- Passes the drive from one screw jack to the next in a lifting carrier.
- Datum: midway between the jacks' worm shafts. These are in line, 16 mm in diameter, and end at 69 mm to each side.
- Each joint is a jaw coupling with split clamp hubs: 16 mm bore, 25 mm long, keyway for a 5 x 5 mm key. It needs 16 mm between shaft ends.
- The jacks stay bolted down; the shaft must go in and out from above.
- Torque: 6 N m in normal lifting, 10.5 N m at the motor's peak, both directions, at up to 480 rpm.
- Indoors, under covers.
- Two per carrier, so 200 a year.

There are 138 mm between the worm shafts, and each coupling wants a 16 mm gap, so the shaft is 106 mm long. With the split hubs open it lifts straight out.

Bright C45 bar of 16 mm fits the hubs as bought, so only the ends are faced and chamfered 0.5 mm. At 10.5 N m, a solid 13 mm core, which is what the keyseat leaves, sees about 24 MPa in torsion.

Each end has a keyseat 5 wide, 3 deep and 20 long, starting 3 mm from the end face. It ends at 23 mm, inside the 25 mm hub, and the closed end keeps the key from wandering out. Both seats are milled in one set-up and point the same way, so the two hubs' keyways line up when the couplings are closed.

CAD program (build123d, mm):

```python
"""Link shaft, along z. One end face is z = 0; the datum, midway between the worm shafts, is at z = 53."""

from build123d import *

JACK_X = 200
JACK_Y = 160
WORM_OFFSET = 45
WORM_REACH = 91
BOX_REACH = 69.5
SHAFT_D, KEY_L = 16, 20
KEY = {16: (5, 3, 2.3), 20: (6, 3.5, 2.8), 22: (6, 3.5, 2.8)}
LEAD_IN = 0.5
LINE_X = JACK_X - WORM_OFFSET
SHAFT_GAP = LINE_X - 2 * BOX_REACH
LINK_L = 2 * (JACK_Y - WORM_REACH - SHAFT_GAP)
STANDING = (Align.CENTER, Align.CENTER, Align.MIN)


def rounds(*steps, mode=Mode.ADD):
    """Cylinders about z, each as (diameter, from, to)."""
    for d, z0, z1 in steps:
        with Locations((0, 0, z0)):
            Cylinder(d / 2, z1 - z0, align=STANDING, mode=mode)


def key_shape(shaft, z, length=KEY_L, mode=Mode.ADD):
    """A shaft's key or its seat, toward +x, centred at z."""
    width, sunk, _ = KEY[shaft]
    with BuildSketch(Plane.YZ.offset(shaft / 2 - sunk), mode=Mode.PRIVATE) as outline:
        with Locations((0, z)):
            SlotOverall(length, width, rotation=90)
    extrude(outline.sketch, amount=width, mode=mode)


LINK_KEYS = (3 + KEY_L / 2, LINK_L - 3 - KEY_L / 2)

with BuildPart() as shaft:
    rounds((SHAFT_D, 0, LINK_L))
    chamfer(shaft.edges().filter_by(GeomType.CIRCLE), LEAD_IN)
    for z in LINK_KEYS:
        key_shape(SHAFT_D, z, mode=Mode.SUBTRACT)

result = shaft.part
```
